- Supports one rear corner of a 4.7 kg bench microscope, which must not slide on a 10° slope.
- Two per microscope: 10,000 a year.
- Datum: the bench, and the midpoint between two M3 threads in the microscope's base. They are 26 mm apart, fore and aft.
- The base is closed by a flat steel plate, 1 mm thick, with clearance holes. Its underside must stand 7 mm above the bench. The threads start at the plate's upper face and are 7 mm deep.
- Room: 25 mm fore and aft of the midpoint, 12 mm to either side.
- Worst load: the microscope set down on one foot, 4.7 x 9.81 = 46 N.
- Indoors, 5 to 35 °C; drips and 70% ethanol.

A 10° slope needs a friction coefficient of tan 10° = 0.18, which rubber exceeds on a dry bench. EPDM also withstands ethanol. The foot is moulded, with sides that taper 5° so it leaves the mould easily.

It is one block, 45 x 18.5 mm at the top, long enough to take both screws, so it cannot twist. About 670 mm² touches the bench; the full 46 N presses it with only 46 / 670 = 0.07 MPa, so it hardly squashes.

Each screw sits in a 7 mm recess, 4 mm deep. A pan head 2.4 mm high then stays 1.6 mm off the bench and cannot scratch it. The 3 mm of rubber left above the recess is what the screw clamps. With an M3 x 10 screw, 3 mm of rubber and 1 mm of plate leave 6 mm in the 7 mm thread.

CAD program (FreeCAD, mm):

```python
"""Rear foot."""

import FreeCAD as App
import Part
from FreeCAD import Vector
from math import radians, tan

DOWN = Vector(0, 0, -1)
SIDES = (1, -1)
FOOT_H = 7
FOOT_PITCH = 26


def peg(at, way, d, length, taper=1):
    """A boss or core pin, d at its tip, that widens along way."""
    return Part.makeCone(d / 2, d / 2 + length * tan(radians(taper)), length, at, way)


def outline(length, width, radius, z):
    """A rounded rectangle at height z."""
    x, y = length / 2 - radius, width / 2 - radius
    centres = [(x, y), (-x, y), (-x, -y), (x, -y)]
    arcs = [
        Part.makeCircle(radius, Vector(cx, cy, z), Vector(0, 0, 1), 90 * i, 90 * (i + 1))
        for i, (cx, cy) in enumerate(centres)
    ]
    edges = []
    for i, arc in enumerate(arcs):
        following = arcs[(i + 1) % 4]
        edges += [arc, Part.makeLine(arc.Vertexes[1].Point, following.Vertexes[0].Point)]
    return Part.Wire(edges)


length = 45
width = 18.5
screws = [s * FOOT_PITCH / 2 for s in SIDES]

# The sides draw in by 5 degrees towards the bottom
inset = FOOT_H * tan(radians(5))
bottom = outline(length - 2 * inset, width - 2 * inset, 2 - inset, 0)
top = outline(length, width, 2, FOOT_H)
body = Part.makeLoft([bottom, top], True, True)

pegs = [peg(Vector(x, 0, 4), DOWN, 7, 4, 2) for x in screws]
pegs += [peg(Vector(x, 0, FOOT_H), DOWN, 3.2, 3) for x in screws]

result = body.cut(pegs).removeSplitter()
Part.show(result)
```
